After winding, each stator slot of our servo motor must be closed so that no wire can come out toward the rotor or touch the steel. Measured from the shaft axis, the slot's mouth is 2.2 mm wide and opens at shoulders at radius 26.8. There the slot is 5.2 mm wide, and its flanks spread by 10° each. A 0.25 mm film already lines the flanks from radius 27.3 outward, and this piece must overlap it by at least 2 mm on the inside.

The stack is 70 mm long, with end turns from 4.5 mm beyond it. The piece is pushed in endwise over the finished wires, and varnish follows. Bus voltage is 320 V, temperature up to 155 °C. There are 18 slots in each of 3,000 motors a year.

A flat strip would close the mouth but leave a gap at each edge, where a wire could reach the tooth. The wedge is therefore a channel: a back across the mouth and two legs inside the liner.

It is polyester film of 0.25 mm with aramid facing, formed hot and trimmed. A solid wedge would take more of the slot from the copper.

The flat of the back is 3.8 mm wide and rests about 0.8 mm on each shoulder. The legs turn through 80°, so they run parallel to the flanks, and their inside folds have a 0.3 mm radius. They reach to radius 29.8 and overlap the liner by 2.5 mm. The legs also stiffen the film, so it can be pushed 70 mm along the slot without crumpling.

At 75 mm long it stands 2.5 mm out at both ends and stops 2 mm short of the end turns.

The part in build123d (millimetres):

```python
"""Slot wedge."""

from math import cos, radians, sin, tan
from build123d import *

DRAFT = 1
SHEETS = 140
SHEET_T = 0.5
STACK_L = SHEETS * SHEET_T
SLOTS = 18
TOOTH_W = 4.2
SLOT_TOP = 26.8
SLOT_PITCH = 360 / SLOTS
FILM_T, FOLD_R, CUFF = 0.25, 0.3, 2.5
LINER_TOP, WEDGE_LAP = 27.3, 2.5  # the wedge is a channel whose legs lie inside the liner's


def lean(length, angle=DRAFT):
    return length * tan(radians(angle))


def slot_half_width(x, inset=0):
    """Of a slot that lies along +x, between teeth with parallel flanks."""
    a = radians(SLOT_PITCH / 2)
    return x * tan(a) - (TOOTH_W / 2 + inset) / cos(a)


def fold_line(start, heading, flat, folds):
    """The middle of a folded film. It runs from start along the first flat; each fold is an angle to the left, an inside radius and the next flat."""
    with BuildLine() as line:
        edge = PolarLine(start, flat, heading)
        for angle, radius, flat in folds:
            edge = JernArc(edge @ 1, edge % 1, radius + FILM_T / 2, angle)
            edge = Line(edge @ 1, edge @ 1 + (edge % 1) * flat)
    return line.wire()


def folded(line):
    with BuildSketch() as sketch:
        trace(line.edges(), FILM_T)
    return sketch.sketch


def wedge_folds():
    back, tip, angle = SLOT_TOP + FILM_T / 2, LINER_TOP + WEDGE_LAP, 90 - SLOT_PITCH / 2
    corner = lean(FOLD_R + FILM_T / 2, angle / 2)
    leg, width = (tip - back) / sin(radians(angle)) - corner, 2 * (slot_half_width(back, 1.5 * FILM_T) - corner)
    return (tip, slot_half_width(tip, 1.5 * FILM_T)), 270 - angle, leg, [(angle, FOLD_R, width), (angle, FOLD_R, leg)]


with BuildPart() as part:
    extrude(folded(fold_line(*wedge_folds())), amount=STACK_L / 2 + CUFF, both=True)

result = part.part
```
